Two small solenoid valves ride on a moving platform and need a cover against splashes and crop leaves.

Take the centre of the platform's flat top as datum. The valves stand 14 mm to either side of it. Each is 19 mm in diameter up to 40 mm high, then has a 7 mm inlet up to 52 mm, where a 4 mm hose plugs in. One 4 mm cable for both comes in from above, 12 mm off the line between them. Two 2.9 mm tapping screws come up through the platform 36 mm from the centre, square to the valves' line, and reach about 6 mm above it.

The arm's rods sweep past outside a 50 mm radius. The platform changes direction about once a second, so every gram counts. Hoses must come off without removing the cover. We build 60 a year.

Low weight and only 60 a year suit laser-sintered PA12: it allows a 2 mm wall, takes tapping screws and needs no mould.

The cover is a round cup, 46 mm in radius at the foot and tapering toward 40 at the top, inside the 50 mm that the rods leave free. The shoulder is rounded by 16 mm, so leaves slide off.

It is 52 mm high, level with the top of the valves' inlets. Two 9 mm holes let the 7 mm inlets through, so each hose can be pulled from outside. A third 9 mm hole, 12 mm off centre, passes the cable. These holes are not sealed, so the hood keeps off splashes and no more.

Two bosses, 9 mm wide and 10 mm high, grow from the wall at the screws' places, with 2.3 mm pilot holes. They end 31 mm from the centre and stay clear of the valves. The foot is open, and the platform closes it.

The part in FreeCAD (millimetres):

```python
"""Valve hood."""

import math

import FreeCAD as App
import Part
from FreeCAD import Vector

NOZZLE_X = 14
POD_R, POD_H, POD_WALL, POD_SCREW_Y = 46, 52, 2, 36

NOZZLES = [(s * NOZZLE_X, 0) for s in (-1, 1)]
POD_SCREWS = [(0, s * POD_SCREW_Y) for s in (-1, 1)]


def cylinders(d, centres, z, height):
    return [Part.makeCylinder(d / 2, height, Vector(x, y, z)) for x, y in centres]


def pod_section(wall):
    r = 16 - wall
    top = POD_H - wall
    lean = math.atan2(6, top)
    # centre of the shoulder arc, tangent to the top and the leaning side
    cx = POD_R - 6 - wall - r / math.tan((math.pi / 2 + lean) / 2)
    cz = top - r
    side, middle, crown = [
        Vector(cx + r * math.cos(a), 0, cz + r * math.sin(a))
        for a in (lean, (lean + math.pi / 2) / 2, math.pi / 2)
    ]
    arc = Part.Arc(side, middle, crown).toShape()
    lines = Part.makePolygon([crown, Vector(0, 0, top), Vector(0, 0, 0), Vector(POD_R - wall, 0, 0), side])
    return Part.Face(Part.Wire([arc] + lines.Edges))


def revolved(section):
    return section.revolve(Vector(0, 0, 0), Vector(0, 0, 1), 360)


hood = revolved(pod_section(0)).cut(revolved(pod_section(POD_WALL)))

# screw bosses
boss = Part.makeBox(9, 13, 10, Vector(-4.5, POD_R - POD_WALL + 0.3 - 13, 0))
bosses = [boss, boss.rotated(Vector(0, 0, 0), Vector(0, 0, 1), 180)]
hood = hood.multiFuse(bosses).removeSplitter()

hood = hood.cut(cylinders(2.3, POD_SCREWS, 0, 10))
# two hoses and the valves' cable
hood = hood.cut(cylinders(9, [*NOZZLES, (0, 12)], POD_H - 2 * POD_WALL, 2 * POD_WALL))

result = hood.removeSplitter()
Part.show(result)
```
